Four of these bridges, two in each of two facing jaws, carry current between two insulated cables whose centres lie 16 mm either side of a clamp bolt, so 800,000 are needed a year. Each must pierce 1.1 to 2 mm of insulation and bite stranded aluminium of 4.7 to 11.5 mm diameter without cutting the smallest through, while passing 52 A continuously and 1.5 kA for a second, with 3 kN at each cable. The plastic jaw supports it from behind, centred 10.75 mm from the bolt's axis along the cables; a steel ring 20.5 mm across lies 13.8 mm behind the jaw's mouth, and at least 3.5 mm of plastic must remain between them.

I stamp it from 2.5 mm spring-hard C260 strip and tin it. The bridge is over 10 mm tall, so 52 A gives about 2 A/mm².

Each end has four teeth. The inner two are pointed, 2.6 mm apart and 3.1 high. The outer two are 4 high, with inner edges 3.3 mm from the cable's centre, so all four meet an 11.5 mm conductor together but the outer pair passes beside a 4.7 mm one. Their flat lands then meet the facing blade's and stop the jaws with the inner points still 1.8 mm apart.

Bending is worst between the cables, so the belly drops 1.8 mm there. The back is dished to 9.8 mm from the mouth, which keeps at least 3.7 mm of plastic between blade and ring. I estimate 450 MPa against 590 proof; that needs a test. Gullets have 0.5 mm radii, which the die can notch one at a time.

The model, in FreeCAD:

```python
"""Blade."""

import math

import FreeCAD as App
import Part
from FreeCAD import Vector

CHANNEL = 16  # bolt to cable: HD 626, 7 to 15.5 over the insulation
GAP_SHUT = 8
BLADE_T, BLADE_H, STEM = 2.5, 11.2, 8.8
BLADE_L = 2 * CHANNEL + STEM
BLADE_BACK = [(4, 9.8), (10, BLADE_H), (18, 9), (BLADE_L / 2, 6)]  # dished, to leave a thick wall under the steel ring
BLADE_BELLY = [(9.5, 0), (4.5, -1.8)]
TOOTH_PITCH, GULLET_W, POINT_H, INNER_TOOTH, OUTER_TOOTH, OUTER_LAND = 2.6, 1, 0.8, 3.1, GAP_SHUT / 2, 1.1


def mirrored(half):
    return [(-x, *rest) for x, *rest in half] + half[::-1]


def blade_outline():
    """(x, y, corner radius): a bellied bridge with four teeth under each end, set round the largest conductor.

    The outer teeth cut with their inner edges. They pass beside a small conductor, and their
    lands meet those of the other jaw before the inner teeth can cut it through.
    """
    root, point = GULLET_W / 2, TOOTH_PITCH / 2
    half = [(STEM / 2, -OUTER_TOOTH, 0.3), (STEM / 2 - OUTER_LAND, -OUTER_TOOTH, 0),
            (TOOTH_PITCH + root, 0, root), (TOOTH_PITCH - root, 0, root), (1.5 * point, POINT_H - INNER_TOOTH, root),
            (point, -INNER_TOOTH, 0), (0.5 * point, POINT_H - INNER_TOOTH, root), (root, 0, root)]
    teeth = [(CHANNEL - x, y, r) for x, y, r in mirrored(half)]
    return mirrored([(x, y, 2) for x, y in BLADE_BACK] + teeth + [(CHANNEL - STEM / 2, 0, root)] + [(x, y, 8) for x, y in BLADE_BELLY])


def rounded_face(outline, z):
    """The face inside a closed outline of (x, y, corner radius), at height z."""
    points = [Vector(x, y, z) for x, y, r in outline]
    corners = []  # the points where each corner starts, is halfway and ends
    for i, (x, y, r) in enumerate(outline):
        p = points[i]
        if not r:
            corners.append((p, p, p))
            continue
        back = (points[i - 1] - p).normalize()
        ahead = (points[(i + 1) % len(points)] - p).normalize()
        inward = (back + ahead).normalize()
        half_angle = back.getAngle(ahead) / 2
        length = r / math.tan(half_angle)
        corners.append((p + back * length, p + inward * (r / math.sin(half_angle) - r), p + ahead * length))

    edges = []
    for i, (start, middle, end) in enumerate(corners):
        edges.append(Part.LineSegment(corners[i - 1][2], start).toShape())
        if outline[i][2]:
            edges.append(Part.Arc(start, middle, end).toShape())
    return Part.Face(Part.Wire(edges))


# the teeth are notched to wedge edges instead of coined
blade = rounded_face(blade_outline(), -BLADE_T / 2).extrude(Vector(0, 0, BLADE_T))

result = blade
Part.show(result)
```
